This is the body-side half of a toy robot's hollow right arm, which a child turns at the shoulder against about 80 mN m of friction. Measured from where the shoulder axis crosses the robot's mid-plane, an 8 mm pivot ends 41.2 mm out in a 5.4 mm square, 1.2 mm long, with a 2.3 mm screw through it; the outer half meets this one on a seam 52 mm out at the axis, 52.8 mm out at 16 mm below and 59.2 mm out from 35 mm below, and brings two 4.8 mm screw bosses, 11 and 40.5 mm below, which reach 1.2 mm past the seam. The forearm runs forward and 29° down from the lower boss, and 19.2 mm along it the two halves must trap a claw's tab, whose neck is 11 mm wide and 11.4 mm high, from 7 mm below to 4.4 mm above the forearm's line through that boss, and whose head, 14.8 mm wide, starts 1.8 mm inside the wrist's face. We need 100,000 a year.

The half must carry the shoulder's torque, close the arm and hold the claw without parts of its own. I mould it in ABS with 1.6 mm walls, parted on the seam.

At the shoulder, a flat round pad 10 mm across has a square socket of 5.6 mm, so the square carries the turning torque and the screw only clamps. Behind it a 5.2 mm boss gives the screw its 1.8 mm pilot.

Two tubes receive the outer half's bosses in 5 mm sockets, which line up the seam. The screw heads sink into wells on this side, facing the body, so the arm's outside stays clean.

The wrist wall has half of an 11.2 mm wide notch. The tab's neck passes it, and the head overlaps the wall behind by 1.8 mm, so closing the arm fixes the claw.

Where the upper arm meets the elbow, its skin ends 35 mm below the axis, and the elbow doesn't cover all of its end. A room that ran down as far would leave a slit 0.6 mm wide and 3.6 mm long at the back of this half, and under 0.2 mm of wall in front. So the room inside the upper arm ends 33.4 mm below the axis, and a 1.6 mm floor closes it. The slit would run on across the seam, so I ask the outer half's designer to end the room there at the same 33.4 mm.

CAD program (CadQuery, mm):

```python
"""Right inner arm."""

import math
import cadquery as cq

THIN = 1.6  # wall
DRAFT = 1.0
PLAY = 0.1  # on each side of a running or slip fit
PILOT_D = 1.8
CLEAR_D = 2.6
BOSS_D, TUBE_D, WELL_D = 4.8, 7.8, 5.2
SPIGOT, SEAT = 1.2, 1.6  # a boss enters its tube by SPIGOT; SEAT of plastic lies under the head
UPPER_ARM = [(-35, 59.2, 11), (-16, 52.8, 12.3), (0, 52, 9.6), (6, 51.4, 7.4), (8.2, 51.2, 2.6)]  # z, distance from the body's middle, and radius
ARM_SEAM, ELBOW_Z, FOREARM_SLOPE, WRIST = UPPER_ARM[0][1], -40.5, 29, 19.2
ELBOW_INNER = [(10.4, 0), (10.1, 10), (9.2, 11.4), (7.8, 11.8), (7.6, 14.2), (6.4, 14.6), (6.1, 15.9), (0, 16.3)]  # radius, and distance from the seam
FOREARM, FOREARM_HALF = [(-WRIST, -9.2), (-1, -10), (-1, 9.8), (-WRIST, 8.4)], 11
ARM_SCREWS = [(ARM_SEAM, ELBOW_Z), (52.6, -11)]  # distance from the body's middle, and z, of each joint
PIVOT_D = 8
PIVOT_SQUARE = 5.4
PIVOT_SEAT = 41.2
CLAW_HALF = 7
CLAW_TAB = (5.5, 7.4, 11.4)


def slope(depth, angle=DRAFT):
    return abs(depth) * math.tan(math.radians(angle))


def turned(x, z, profile):
    """A profile of (radius, height), closed on the axis and revolved about the line along +X through x and z."""
    points = [(0, profile[0][1]), *profile]
    if profile[-1][0]:
        points.append((0, profile[-1][1]))
    return (
        cq.Workplane("XY", origin=(x, 0, z))
        .polyline([(h, r) for r, h in points])
        .close()
        .revolve(360, (0, 0), (1, 0))
    )


def pilot(joint, depth, diameter=PILOT_D):
    mouth = diameter / 2 + 0.03
    return turned(*joint, [(mouth + 0.3, 0), (mouth, -0.4), (mouth - slope(depth, 0.55), -depth)])


def tube(joint, length):
    """What meets a boss from the screw head's side."""
    return turned(*joint, [(TUBE_D / 2, -SPIGOT), (TUBE_D / 2 + slope(length + SPIGOT, 0.6), length)])


def well(joint, length):
    """The bores of a tube: socket for the boss, clearance hole, and well for head and driver."""
    socket = BOSS_D / 2 + PLAY
    return turned(*joint, [(socket + 0.3, -SPIGOT), (socket, 0.3 - SPIGOT), (socket, 0), (CLEAR_D / 2, 0), (CLEAR_D / 2, SEAT), (WELL_D / 2, SEAT),
                           (WELL_D / 2 + slope(length, 0.6), length)])


angle = math.radians(FOREARM_SLOPE)
FOREARM_SIDE = cq.Plane((-ARM_SEAM, 0, ELBOW_Z), (0, math.cos(angle), math.sin(angle)), (1, 0, 0))
ARM_JOINTS = [(SPIGOT - x, z) for x, z in ARM_SCREWS]  # x and z
PIVOT_JOINT = (-PIVOT_SEAT - SPIGOT, 0)
WRIST_NOTCH = (
    cq.Workplane(FOREARM_SIDE)
    .center(1 - WRIST, CLAW_TAB[2] / 2 - CLAW_HALF)
    .rect(4, CLAW_TAB[2] + 2 * PLAY)
    .extrude(CLAW_TAB[0] + PLAY, both=True)
)


def arm(inset=0.0):
    """The upper arm with the inner half of elbow and forearm; with inset, the room inside it."""
    rings = [
        cq.Workplane(cq.Plane((-x, 0, z - inset * (0, 0, 0, 0.6, 1)[k]), (-1, 0, 0)))
        .circle(r - inset * (1, 1, 1, 0.8, 0.3)[k])
        .val()
        for k, (z, x, r) in enumerate(UPPER_ARM)
    ]
    body = cq.Workplane(obj=cq.Solid.makeLoft(rings, True))
    if inset:
        # The upper arm's room ends on a floor, for the elbow doesn't cover all of its end
        z, x, r = UPPER_ARM[0]
        body = body.cut(
            cq.Workplane("XY").box(2 * r, 2 * r, 1 + inset, centered=(True, True, False)).translate((-x, 0, z - 1))
        )
    elbow = turned(-ARM_SEAM, ELBOW_Z, [(max(r - inset, 0), max(x - inset, 0)) for r, x in ELBOW_INNER])
    outline = cq.Workplane(FOREARM_SIDE).polyline(FOREARM).close()
    if inset:
        outline = outline.offset2D(-inset)
    forearm = outline.extrude(FOREARM_HALF - inset, taper=DRAFT).faces(">X").edges().fillet(3.4 - inset)
    return body.union(elbow).union(forearm)


def inside_of_seam():
    """All that lies on the body's side of the arm's seam."""
    line = [(-x, z) for z, x, _ in UPPER_ARM]
    return (
        cq.Workplane("XZ")
        .polyline([(0, -90), (line[0][0], -90), *line, (line[-1][0], 40), (0, 40)])
        .close()
        .extrude(70, both=True)
    )


room = arm(THIN / 2)
shell = arm().cut(arm(THIN)).cut(WRIST_NOTCH).intersect(inside_of_seam())

pivot_boss = turned(*PIVOT_JOINT, [(BOSS_D / 2 + 0.2, 0), (BOSS_D / 2 + 0.2 - slope(7.6, 0.5), -7.6)])
result = shell.union(pivot_boss.intersect(room))
for joint in ARM_JOINTS:
    result = result.union(tube(joint, 20).intersect(room))

# A pad with a square socket takes the shoulder pivot
pivot_pad = turned(-PIVOT_SEAT, 0, [(PIVOT_D / 2 + 1, 0), (PIVOT_D / 2 + 1 + slope(5), -5)])
result = result.union(pivot_pad.cut(room))
side = PIVOT_SQUARE + 2 * PLAY
result = result.cut(
    cq.Workplane("YZ", origin=(-PIVOT_SEAT - SPIGOT, 0, 0)).rect(side, side).extrude(SPIGOT + 1)
)

result = result.cut(pilot(PIVOT_JOINT, 9))
for joint in ARM_JOINTS:
    result = result.cut(well(joint, 22))
```
